The tool flange of a welding robot turns in a thin crossed-roller bearing at the front of the wrist. A housing is needed for the bearing's outer ring. Take the wrist body's front face as zero, forward positive.

- Body: 72 mm bore, six M4 threads on an 83 mm circle.
- Bearing: 50 x 66 x 8 mm, from +5 to +13 mm.
- A retainer enters from the front with a 65.95 mm spigot and clamps the outer ring. Its flange stands at +24.3 mm and must not touch the housing. The same M4 screws hold both.
- A gear 70 mm across turns behind −3 mm; its 55 mm hub passes through to the bearing. Its pinion, 13.4 mm across and 40 mm off the axis, turns behind −2.5 mm, in a 15 mm pocket that is open to the body's front face.
- The wrist folds back between fork sides 53 and 59 mm from its axis.
- Tilting moment up to 34 N m.
- Grease inside, spatter outside. 1,000 a year.

I keep this a plain ring, so that the spigot and the bearing seat can be turned true to each other. It is turned from aluminium tube, light because it sits at the far end of the arm, then drilled and painted.

A spigot of 71.98 mm, 2 mm long, centres it in the body and stops 1 mm short of the turning gear and 0.5 mm short of its pinion. The bearing bore is 66 mm and runs open to the front. Behind the bearing it steps in to 61 mm, which backs the outer ring and clears the gear's hub by 3 mm all round.

The front face stands at +24 mm, so the retainer keeps its 0.3 mm gap and all the screw force goes into the ring. Both end faces take sealant at assembly, which also fills that gap and keeps the grease in and the spatter out. Outside it is 100 mm across, 3 mm inside the nearer fork side.

Six screws share the tilt: 34 / (6 × 0.0415 / 2) = 273 N on the worst, little for M4.

The model, in CadQuery:

```python
"""Wrist nose. Z points forward, and the wrist body's front face, the brief's zero, is at z = 56."""

import cadquery as cq

LEAD_IN = 0.5  # chamfer on seats and spigots
CLEAR = {3: 3.4, 4: 4.5, 5: 5.5, 6: 6.6, 8: 9, 10: 11}  # ISO 273

FLANGE_BEARING = (50, 66, 8)
WRIST_D = 100
WRIST_SEAM = 56
NOSE_END = 80
FLANGE_BEARING_X = 61
GEAR_CAVITY = 72

spigot_r = (GEAR_CAVITY - 0.02) / 2
spigot_end = WRIST_SEAM - 2
outer_r = WRIST_D / 2
seat_r = FLANGE_BEARING[1] / 2
bore_r = 61 / 2

NOSE = [
    # spigot and outside
    (spigot_r - LEAD_IN, spigot_end),
    (spigot_r, spigot_end + LEAD_IN),
    (spigot_r, WRIST_SEAM),
    (outer_r - LEAD_IN, WRIST_SEAM),
    (outer_r, WRIST_SEAM + LEAD_IN),
    (outer_r, NOSE_END - LEAD_IN),
    (outer_r - LEAD_IN, NOSE_END),
    # bearing seat and bore
    (seat_r + LEAD_IN, NOSE_END),
    (seat_r, NOSE_END - LEAD_IN),
    (seat_r, FLANGE_BEARING_X),
    (bore_r + LEAD_IN, FLANGE_BEARING_X),
    (bore_r, FLANGE_BEARING_X - LEAD_IN),
    (bore_r, spigot_end + LEAD_IN),
    (bore_r + LEAD_IN, spigot_end),
]

piece = cq.Workplane("XZ").polyline(NOSE).close().revolve(360, (0, 0), (0, 1))

# screws
piece = (
    piece.copyWorkplane(cq.Workplane("XY", origin=(0, 0, NOSE_END)))
    .polarArray(83 / 2, 30, 360, 6)
    .hole(CLEAR[4])
)

result = piece
```
